Design the swivel pin that joins a castor fork to the chassis of a 12 kg indoor cleaning robot. Measured upward from the pin's lower end, the plastic fork holds it up to 10 mm, in a moulded hole that widens upward from 8.06 to 8.27 mm; two bearings of 8 × 16 × 5 mm in the chassis start at 12 and 23 mm, with a loose 6 mm spacer between their inner rings, and the space above them is free. The fork must not fall out when the robot is lifted; the worst load is 104 N sideways, 22 mm below the pin's lower end, together with 60 N upward at 9 mm off its axis, on floors that are sometimes damp, and 3,000 pins are needed a year.

Both bearings and the fork want 8 mm, so the stem is one 8 mm diameter, 30.5 mm long, turned from stainless steel 303, which damp floors don't rust.

A collar, 10 mm across and 2 mm thick, fills the gap between fork and lower bearing. It carries the upward load into the inner ring and clears the outer one. Above the upper bearing, which ends at 28 mm, a groove 6 mm across and 0.75 mm wide starts at 28.1 mm. It takes a standard retaining clip and leaves 0.15 mm of play.

The bending is greatest at the middle of the lower bearing: 104 × 36.5 + 60 × 9 = 4,300 N mm. On 8 mm that is 86 MPa, far below yield. The groove lies beyond the upper bearing, where nothing bends it. Both ends have a 0.4 mm chamfer to enter the fork and the bearings. Glue fills the clearance in the fork, which grows from 0.06 mm at the pin's lower end to 0.27 mm under the collar, so it must be a gap-filling one, such as an epoxy.

The part in CadQuery (millimetres):

```python
"""Castor stem."""

import cadquery as cq

STEM, CASTOR_BEARINGS = (34, 30.5), (46, 57)  # the stem's foot above the floor, and its length; the bearings' feet above the floor. The part itself is built from its lower end at z = 0


def stem_profile():
    collar, groove = CASTOR_BEARINGS[0] - STEM[0], CASTOR_BEARINGS[1] + 5.1 - STEM[0]
    return [(3.6, 0), (4, 0.4), (4, 10), (5, 10), (5, collar), (4, collar), (4, groove), (3, groove), (3, groove + 0.75), (4, groove + 0.75), (4, STEM[1] - 0.4), (3.6, STEM[1])]


stem = (
    cq.Workplane("XZ")
    .polyline([(0, 0), *stem_profile(), (0, STEM[1])])
    .close()
    .revolve(360, (0, 0, 0), (0, 1, 0))
)

result = stem
```
